We need the deck of a small two-wheel classroom robot, 2,000 a year. Everything hangs from it or stands on it. Measure x forward from the axle and y from the centreline, in mm.

- Two drive brackets below: M3 screws at x 1.5 and -17.5, y ±26.5; upright tongues of 3 x 1.5 at x 9.5 and -25.5, y ±34.25, which set the wheels square.
- Rocker switch at (48, -33): cut-out 13 along x by 19.8, catches for a panel 2.7 to 3.3 thick.
- M3 skid screw at (94, 0).
- Four snap-in stand-offs with 4.2 square shanks, at x 66, y ±26.5 and ±42.5. They mustn't turn.
- Cable plugs, 5.9 across, pass up at x 42, y ±10.

The wheels' inner faces are at y ±54.5. Sensor leads drop at x 106.5 and battery leads at x -38.5. Solder joints end 2 above the deck. A hand presses with 50 N between the wheels, which stand at y ±59. Indoor use.

The switch catches settle the thickness: 3 mm sheet, in acrylic, which also insulates under the solder joints. Laser cutting makes the outline and all the holes in one pass, with no tool.

At 132 x 100 mm the plate clears each wheel by 4.5 mm and stops short of both sets of leads. The worst bending is with the hand in the middle: 25 N x 59 mm = 1,475 N mm. Taken on a strip only 38 mm wide, about one bracket's width, that is 1,475 / 57 = 26 MPa, well under acrylic's roughly 70.

Holes follow their jobs. The tongues get close 3.5 mm rounds because they align the wheels, and the M3 screws get 3.4 mm so that they don't fight them. The stand-off holes are 4.4 mm squares, which stop the shanks turning. The plugs pass through 6.5 mm. A 5 mm hole between those two carries nothing.

The part in build123d (millimetres):

```python
"""Plate."""

from build123d import *

PLATE_T, PLATE_W, PLATE_CORNER = 3, 100, 1.5
PLATE_FRONT = 101.5
PLATE_LENGTH = 132
WIRE_HOLE_X, WIRE_HOLE_PITCH, MIDDLE_HOLE_D, WIRE_HOLE_D = 42, 10, 5, 6.5
SWITCH_AT = (48, -33)
SKID_X = 94
BOARD_X, BOARD_Y = 83.5, 34.5
SPACER_SHANK = 4.2
SPACER_PLAY = 0.2
SPACER_HOLE, SPACER_CORNER = SPACER_SHANK + SPACER_PLAY, 0.6
M3_CLEAR = 3.4
MOTOR_Y = 35
MOUNT_X = -8
BRACKET_T = 1.5
TAB_PITCH = 19
TAB_W = 10
TAB_HOLE = 8.5
RELIEF_W = 1.5
TONGUE_W = 3
TONGUE_HOLE_D = 3.5
TONGUE_PITCH = TAB_PITCH + TAB_W + 2 * RELIEF_W + TONGUE_W
CUT_OUT = (13, 19.8)  # KCD1-101 in a panel of 2 to 3
BOARD_HOLES = [(-17.5, -8), (-17.5, 8)]
SIDES = (-1, 1)  # right, left
TAB_Y = MOTOR_Y - TAB_HOLE
TAB_HOLES = [(MOUNT_X + k * TAB_PITCH / 2, s * TAB_Y) for s in SIDES for k in (-1, 1)]
TONGUE_HOLES = [(MOUNT_X + k * TONGUE_PITCH / 2, s * (MOTOR_Y - BRACKET_T / 2)) for s in SIDES for k in (-1, 1)]
DECK_BOARD_HOLES = [(BOARD_X + x, s * BOARD_Y + y) for s in SIDES for x, y in BOARD_HOLES]
WIRE_HOLES = [((WIRE_HOLE_X, k * WIRE_HOLE_PITCH), WIRE_HOLE_D if k else MIDDLE_HOLE_D) for k in (-1, 0, 1)]

with BuildPart() as plate:
    with BuildSketch():
        with Locations((PLATE_FRONT - PLATE_LENGTH / 2, 0)):
            RectangleRounded(PLATE_LENGTH, PLATE_W, PLATE_CORNER)
        with Locations(SWITCH_AT):
            RectangleRounded(*CUT_OUT, 0.5, mode=Mode.SUBTRACT)
        for at, d in WIRE_HOLES:
            with Locations(at):
                Circle(d / 2, mode=Mode.SUBTRACT)
        with Locations((SKID_X, 0), *TAB_HOLES):
            Circle(M3_CLEAR / 2, mode=Mode.SUBTRACT)
        with Locations(*TONGUE_HOLES):
            Circle(TONGUE_HOLE_D / 2, mode=Mode.SUBTRACT)
        with Locations(*DECK_BOARD_HOLES):
            RectangleRounded(SPACER_HOLE, SPACER_HOLE, SPACER_CORNER, mode=Mode.SUBTRACT)
    extrude(amount=-PLATE_T)

result = plate.part
```
